- Job: drives a grinding machine's table both ways by oil pressure, and softens its arrival at each end.
- Tube: honed steel, bore 40, 570 mm between the faces of its two heads. The stroke is 500 mm.
- Heads: from each tube end a 30 mm bore runs on, free for 20 mm. The oil leaves through a drilling that crosses it 11 mm in.
- Rods: one each side, 20 mm thick, ending in an M16 x 2 thread 22 mm long. The rod's shoulder bears on the piston; rod lengths can be adapted.
- Seals: O-rings 34 x 3.5.
- Load: 20 bar in work, 25 bar at the relief valve. About 600 kg arrives at up to 250 mm/s.
- Environment: clean mineral oil.
- Number: 60 a year.

The tube less the stroke leaves 570 - 500 = 70 mm for the body. I turn it from continuously cast iron, whose graphite lets it slide on steel with 0.06 mm of play in the bore.

Each end carries a nose 29.85 mm thick and 12 long. It enters the head's 30 mm bore and leaves the oil a gap of 0.075 mm all round, which brakes the table. Stopping 600 kg from 250 mm/s takes 19 J, or about 1,560 N over 12 mm. If the valve is still open, the oil behind pushes on with up to 1,885 N at 20 bar. A full stop would then take about 3,450 N, and the gap only slows the table until the piston's face meets the head. A 1 mm chamfer leads the nose in.

Two grooves, 20 mm either side of the middle, have a 34 mm root. That leaves 3 mm for a 3.5 mm cord, a squeeze of 14%.

The M16 holes are 28 mm deep, so the rods seat on their shoulders before the threads bottom. The weakest ring, round the thread in the nose, has 499 mm²: 2,360 N at 25 bar gives 5 MPa.

CAD program (build123d, mm):

```python
"""Piston."""

from build123d import *

X, Y, Z = Vector(1, 0, 0), Vector(0, 1, 0), Vector(0, 0, 1)
CUT = Mode.SUBTRACT
BORE = 40
PISTON_L = 70
CUSHION = (29.85, 12)  # a nose on each side of the piston enters the head's bore and throttles the last of the stroke: diameter, length
ROD_THREAD = 16
ROD_IN = 22
PISTON_END = PISTON_L / 2 + CUSHION[1]
PISTON_SEAL = (34, 3.5)
PISTON_SEAL_Z = (-20, 20)


def across(axis, at):
    """The sketch plane square to an axis, and that axis: its coordinates are (y, z), (x, z) or (x, y)."""
    return {"x": (Plane.YZ.offset(at), X), "y": (Plane.XZ.offset(-at), Y), "z": (Plane.XY.offset(at), Z)}[axis]


def outline(points, plane=Plane.XY):
    """A sketch through corners (u, v) or (u, v, radius)."""
    with BuildSketch(plane) as sketch:
        Polygon(*[p[:2] for p in points], align=None)
        for u, v, r in (p for p in points if len(p) > 2 and p[2]):
            fillet(sketch.vertices().sort_by_distance((u, v, 0))[0], r)
    return sketch.sketch


def rods(axis, centres, d, a, b, mode=Mode.ADD):
    plane, way = across(axis, min(a, b))
    with BuildSketch(plane) as sketch:
        with Locations(*centres):
            Circle(d / 2)
    extrude(sketch.sketch, abs(b - a), dir=way, mode=mode)


def disc(d, a, b, mode=Mode.ADD):
    rods("z", [(0, 0)], d, a, b, mode)


def spun(points, mode=Mode.ADD):
    """A body of revolution about z through (r, z) or (r, z, radius)."""
    revolve(outline(points, Plane.XZ), Axis.Z, mode=mode)


def stepped(start, *steps, bore=0, mode=Mode.ADD):
    """A shaft along z from start: each step is (diameter, the z at which it ends)."""
    ends = [start, *(z for _, z in steps)]
    spun([(bore / 2, start), *((d / 2, z) for k, (d, _) in enumerate(steps) for z in ends[k:k + 2]), (bore / 2, ends[-1])], mode)


def turned(start, outside, inside=(), edge=0.5):
    """A turned piece along z from start, with its edges broken: each step is (diameter, the z at which it ends) and may have a chamfer of its own."""
    def corners(steps):
        ends = [start, *(step[1] for step in steps)]
        return [(Vector(step[0] / 2, z), (*step, edge)[2]) for k, step in enumerate(steps) for z in ends[k:k + 2]]

    line, points = corners(outside) + corners(inside or [(0, outside[-1][1], 0)])[::-1], []
    for (before, _), (corner, size), (after, _) in zip([line[-1], *line], line, [*line[1:], line[0]]):
        sides = before - corner, after - corner
        size = min(size, *(0.45 * side.length for side in sides)) * (sides[1].cross(sides[0]).Z > 0)
        points += [corner + side.normalized() * size for side in sides] if size else [corner]
    spun([tuple(p)[:2] for p in points])


def seal_groove(seal, z, inside):
    """The groove's root is the ring's bore, which squeezes the cord by 14% in this tube; inside: the groove lies in a bore and squeezes it by 15%."""
    bore, cord = seal
    stepped(z - 0.68 * cord, (bore + (1.7 if inside else 4) * cord, z + 0.68 * cord), bore=bore - cord * inside, mode=CUT)


with BuildPart() as part:
    turned(-PISTON_END, [(CUSHION[0], -PISTON_L / 2), (BORE - 0.06, PISTON_L / 2), (CUSHION[0], PISTON_END)], edge=1)
    for side in (-1, 1):
        disc(ROD_THREAD, side * (PISTON_END - ROD_IN - 6), side * PISTON_END, CUT)
    for z in PISTON_SEAL_Z:
        seal_groove(PISTON_SEAL, z, False)

result = part.part
```
